- Encloses the motors and wiring on a robot's forearm. Datum: the elbow axis and the flat top of the forearm's tray; distances run outward.
- The tray's top has round ends of R67, 275 mm apart, and bows to 147 mm in width. It has M4 threads 6.5 mm behind the datum, 58.5 to either side, and at 225.5 mm, 61 to either side.
- A connection panel lies 128 mm up, level to 104.5 mm, then falling at 20°. Its fittings must stay reachable over a width of 60 mm, from the conduit to 70 mm down the slope. It has four M4 nuts in the slope, 14 and 72 mm down, 34.5 to either side.
- A conduit with a Ø46 end ring rises from the panel at the elbow axis, on an elbow that turns and leans at 45°. The cover must lift off along it.
- Tallest motor: 60 mm square, centred at 158.2, 94 high.
- At 275 a Ø25 shaft slides through; its Ø39 collar dips to 58 mm height. The head of the collar's clamp screw stands out to 20.9 mm from the shaft's axis.
- No finger (12.5 mm) may enter. Flame-retardant. 600 a year.

This is a large, thin shell with a flame rating, so it is injection moulded in PC-ABS V0 with 3 mm walls. To keep the mould to two plates without slides, everything opens upward or downward. The mould parts at the rim, the sides have 2° of draft, and window and holes are cut straight up.

The side screws must be reached from above, deep below the roof. Four open flutes run down the sides for them and end in 3 mm lands on the tray.

The roof lies on the panel and falls with it at 20°. At the tall motor's front edge that still leaves about 3.5 mm. The window is 60 mm wide and closed all round, which keeps the roof stiff and lets the 46 mm ring through.

Round the shaft a conical boss rises to 109 mm, open to 44 mm. The collar sinks into it with 2.5 mm to spare all round its Ø39, but only 1.1 mm at its screw's head, of which the cover's play on its side screws can take 0.32 mm when it sits askew. With the collar up, the gap round the shaft is 9.5 mm, too small for a finger.

The model, in build123d:

```python
"""Forearm cover. The origin lies on the elbow axis at the tray's top; outward is -x."""

import math
from functools import cache
from typing import NamedTuple
from build123d import *

class Gear(NamedTuple):
    """Catalogue sizes of a hat-type strain wave reducer with crossed roller bearing."""
    d: float
    ring_h: float
    length: float
    pilot: float
    flange_pcd: float
    out_d: float
    out_pcd: float
    cup_d: float
    screw: float
    flange_ring: float  # bores of the two face O-rings
    out_ring: float


class Motor(NamedTuple):
    """Catalogue sizes of an AC servo motor."""
    square: float
    corner_d: float
    pilot: float
    pcd: float
    screw: float
    shaft: float
    shaft_l: float
    shoulder_z: float  # where a pulley stops; 0 if the shaft is plain
    key: float
    key_l: float
    key_z: float
    body_l: float
    brake_l: float
    encoder_l: float


class Holes(NamedTuple):
    """Like holes: their mouths, the way into the metal, and drill, tap, ream or slot."""
    name: str
    points: list
    way: tuple
    kind: str
    d: float
    depth: float
    blind: bool = False
    counterbore: tuple = (0, 0)  # across, deep
    countersink: float = 0
    pitch: float = 0  # where it isn't the coarse one


UP = (0, 0, 1)
DOWN = (0, 0, -1)
AHEAD = (-1, 0, 0)
FORE_L = 275
CLEAR = {3: 3.4, 4: 4.5, 5: 5.5, 8: 9}
STOCK = 2  # on the machined faces of castings
OUTER_DRAFT = 2
PLATE_T = 4.76
GEAR_25 = Gear(110, 19, 34, 88, 102, 85, 77, 64, 4, 91, 66)
MOTOR_200 = Motor(60, 80, 50, 70, 4, 14, 30, 4, 5, 10, 5.5, 50, 27, 20)
LUG_R = 60
FORE_R = 63.5
FORE_HALF_W = 70
CHASSIS_H = 72
FLOOR_T = 7
SEAT_Z = 14
J2_FLANGE_PCD = 99
J4_FACE_Z = 36
J4_CLOCK = 15
BELT_W = 9
PULLEY_FACE = 11
PULLEY_FLANGE = 1.5
J3_BELT_Z = 58.5
J4_BELT_Z = 44.5
J3_MOTOR_X, J4_MOTOR_X = -158.2, -87.8  # belts 375 and 520 long
PLATE_SLOT_X = (-19, 14)
PLATE_SLOT_Y = 55
LEG_X = -35
LEG_FOOT_SCREWS = (8, 54.5)
COVER_H, COVER_WALL, COVER_EDGE = 131, 3, 7
ROOF_X, ROOF_SLOPE, NOSE_X, NOSE_SLOPE, ROOF_HALF_W = -105, 20, -285, 10, 45
BEVEL_FOOT, BEVEL_NOSE = (-99, 65, 91), (-277, 62, 52)
FLUTES, FLUTE_W, FLUTE_DRAFT = [(6.5, 58.5), (-225.5, 61)], 12, 1
BOSS_TOP, BOSS_NECK_Z, BOSS_TOP_D, BOSS_CONE, BOSS_BLEND = 109, 95, 50, 17, 4
WINDOW_W, WINDOW_END_X, WINDOW_DOWN = 60, 14, 72
PANEL_SCREWS = (14, 72)
PANEL_SCREW_Y = 34.5
TEAL_LUG_Y = 50.5
TAIL_SCREW_X = 102
J4_SEAT_Z = J4_FACE_Z - GEAR_25.ring_h
PULLEY_H, BELT_IN_PULLEY = PULLEY_FACE + PULLEY_FLANGE, PULLEY_FACE - BELT_W / 2 - 0.5  # from the open rim to the belt's middle
J3_PLATE_Z, J4_PLATE_Z = (z - BELT_IN_PULLEY + PULLEY_H + MOTOR_200.shoulder_z - PLATE_T for z in (J3_BELT_Z, J4_BELT_Z))
PANEL_BEND_X = ROOF_X + COVER_WALL * math.tan(math.radians(ROOF_SLOPE / 2))


def tan(degrees):
    return math.tan(math.radians(degrees))


def polar(r, degrees, z=0, x=0):
    return (x + r * math.cos(math.radians(degrees)), r * math.sin(math.radians(degrees)), z)


def circle_of(count, pcd, z=0, start=0, x=0):
    return [polar(pcd / 2, start + 360 * k / count, z, x) for k in range(count)]


def both_sides(*points):
    return [(x, side * y, z) for x, y, z in points for side in (1, -1)]


def by_name(*sets):
    return {holes.name: holes for holes in sets}


PLATE_BOSSES = [both_sides(*[(x + slot, PLATE_SLOT_Y, z) for slot in PLATE_SLOT_X]) for x, z in ((J3_MOTOR_X, J3_PLATE_Z), (J4_MOTOR_X, J4_PLATE_Z))]
J2_FLANGE_SCREWS = (25, 65, 105, 150)  # to each side, between the bosses
TEAL_SCREWS = [*both_sides((0, TEAL_LUG_Y, 0)), (TAIL_SCREW_X, 0, 0)]
CHASSIS_HOLES = by_name(
    Holes("cover", both_sides(*[(x, y, CHASSIS_H) for x, y in FLUTES]), DOWN, "tap", 4, 9, True),
    Holes("leg", both_sides(*[(LEG_X + s * LEG_FOOT_SCREWS[0], LEG_FOOT_SCREWS[1], CHASSIS_H) for s in (-1, 1)]), DOWN, "tap", 4, 9.5, True),
    Holes("J3 plate", PLATE_BOSSES[0], DOWN, "tap", 4, 10.5, True),
    Holes("J4 plate", PLATE_BOSSES[1], DOWN, "tap", 4, 10.5, True),
    Holes("J2 flange", both_sides(*[polar(J2_FLANGE_PCD / 2, a, SEAT_Z) for a in J2_FLANGE_SCREWS]), DOWN, "tap", 4, 10.1, True),
    Holes("J4 reducer", circle_of(12, GEAR_25.flange_pcd, J4_SEAT_Z, J4_CLOCK, -FORE_L), DOWN, "tap", 4, 9.5, True),
    Holes("dowel", [(J2_FLANGE_PCD / 2, 0, SEAT_Z)], DOWN, "ream", 4, 6, True),
    Holes("stop", [(-LUG_R, 0, 0)], UP, "tap", 10, SEAT_Z + STOCK),
    Holes("teal drum", [(x - FORE_L, y, z) for x, y, z in TEAL_SCREWS[:2]], UP, "tap", 3, 6, True),
    Holes("teal tail", [(TAIL_SCREW_X - FORE_L, 0, 0)], UP, "tap", 3, FLOOR_T),
    Holes("camera", [(x, y, 0) for x, y, z in PLATE_BOSSES[0]], UP, "tap", 4, 8, True),
)
ON_BASE = (Align.CENTER, Align.CENTER, Align.MIN)


def outline(points, plane=Plane.XZ):
    with BuildSketch(plane) as sketch:
        with BuildLine():
            Polyline(*points, close=True)
        make_face()
    return sketch.sketch


def facing_down(z, x=0, y=0):
    return Plane((x, y, z), x_dir=(1, 0, 0), z_dir=DOWN)


def turned(*points, x=0, mode=Mode.ADD):
    """Revolves a section, given as (radius, z), about an upright axis."""
    revolve(outline([(x + r, z) for r, z in points]), Axis((x, 0, 0), UP), mode=mode)


def disc(d, z0, z1, x=0, y=0, mode=Mode.ADD):
    with Locations((x, y, min(z0, z1))):
        Cylinder(d / 2, abs(z1 - z0), align=ON_BASE, mode=mode)


def fore_plan(grow, plane=Plane.XY):
    """Two round ends and bowed sides."""
    r, bow = FORE_R + grow, FORE_HALF_W - FORE_R
    x, y, _ = polar(r, math.degrees(math.acos(FORE_L * bow / (FORE_L ** 2 / 4 + bow ** 2))))
    with BuildSketch(plane) as plan:
        with BuildLine():
            ThreePointArc((x, -y), (r, 0), (x, y))
            ThreePointArc((x, y), (-FORE_L / 2, r + bow), (-FORE_L - x, y))
            ThreePointArc((-FORE_L - x, y), (-FORE_L - r, 0), (-FORE_L - x, -y))
            ThreePointArc((-FORE_L - x, -y), (-FORE_L / 2, -r - bow), (x, -y))
        make_face()
    return plan.sketch


def hood(inset):
    """The cover's body with roof and bevels, inset from its outside."""
    nose_z = COVER_H - (ROOF_X - NOSE_X) * tan(ROOF_SLOPE)
    ridge = Vector(ROOF_X + inset * tan(ROOF_SLOPE / 2), COVER_H - inset)
    valley = Vector(NOSE_X, nose_z) + Vector(polar(inset / math.cos(math.radians(ROOF_SLOPE - NOSE_SLOPE) / 2), (ROOF_SLOPE + NOSE_SLOPE) / 2 - 90))
    tip = valley - Vector(polar(FORE_R + 10, NOSE_SLOPE))
    with BuildPart() as body:
        extrude(fore_plan(-inset), ridge.Y, taper=OUTER_DRAFT)
        extrude(outline([ridge, valley, tip, (tip.X, COVER_H), (ridge.X, COVER_H + 1)]), 2 * FORE_R, both=True, mode=Mode.SUBTRACT)
        for side in (1, -1):
            top, foot, nose = (Vector(x, side * y, z) for x, y, z in ((ROOF_X, ROOF_HALF_W, COVER_H), BEVEL_FOOT, BEVEL_NOSE))
            for along in (Vector(AHEAD), nose - top):
                split(bisect_by=Plane(top, z_dir=(foot - top).cross(along) * side).offset(-inset), keep=Keep.BOTTOM)
        fillet(body.edges().filter_by(lambda e: e.bounding_box().min.Z > 1 and abs(e.center().X - valley.X) > 0.01), COVER_EDGE - inset)
        neck = BOSS_TOP_D / 2 + 0.4 - inset
        turned((0, 50), (neck + (BOSS_NECK_Z - 50) * tan(BOSS_CONE), 50), (neck, BOSS_NECK_Z), (neck - 0.4, BOSS_TOP), (0, BOSS_TOP), x=-FORE_L)
        fillet(body.edges(Select.NEW).filter_by(lambda e: e.center().Z < BOSS_NECK_Z - 1 and e.geom_type != GeomType.LINE), BOSS_BLEND + inset)
        for x, y, z in both_sides(*[(x, y, 0) for x, y in FLUTES]):  # screw flutes
            r = FLUTE_W / 2 + inset + COVER_H * tan(FLUTE_DRAFT)
            with BuildSketch(facing_down(COVER_H, x, y + math.copysign(20 - r, y))):
                SlotOverall(40, 2 * r, rotation=90)
            extrude(amount=COVER_H - COVER_WALL + inset, taper=FLUTE_DRAFT, mode=Mode.SUBTRACT)
    return body.part


@cache
def cover_room():
    return hood(COVER_WALL)


front = PANEL_BEND_X - WINDOW_DOWN * math.cos(math.radians(ROOF_SLOPE))
with BuildPart() as cover:
    add(hood(0))
    add(cover_room(), mode=Mode.SUBTRACT)
    with BuildSketch(Plane.XY.offset(BOSS_NECK_Z - 5)):
        with Locations((WINDOW_END_X, 0)):
            window = Rectangle(WINDOW_END_X - front, WINDOW_W, align=(Align.MAX, Align.CENTER))
            fillet(window.vertices().group_by(Axis.X)[0], 5)
        with Locations((WINDOW_END_X, 0)):
            Circle(WINDOW_W / 2)
        with Locations(*[(PANEL_BEND_X - s * math.cos(math.radians(ROOF_SLOPE)) - COVER_WALL * tan(ROOF_SLOPE) / 2, side * PANEL_SCREW_Y) for s in PANEL_SCREWS for side in (1, -1)]):
            Circle(2.7)
    extrude(amount=COVER_H, mode=Mode.SUBTRACT)
    for x, y, z in CHASSIS_HOLES["cover"].points:
        disc(CLEAR[4], 0, COVER_WALL, x, y, Mode.SUBTRACT)

result = cover.part
```
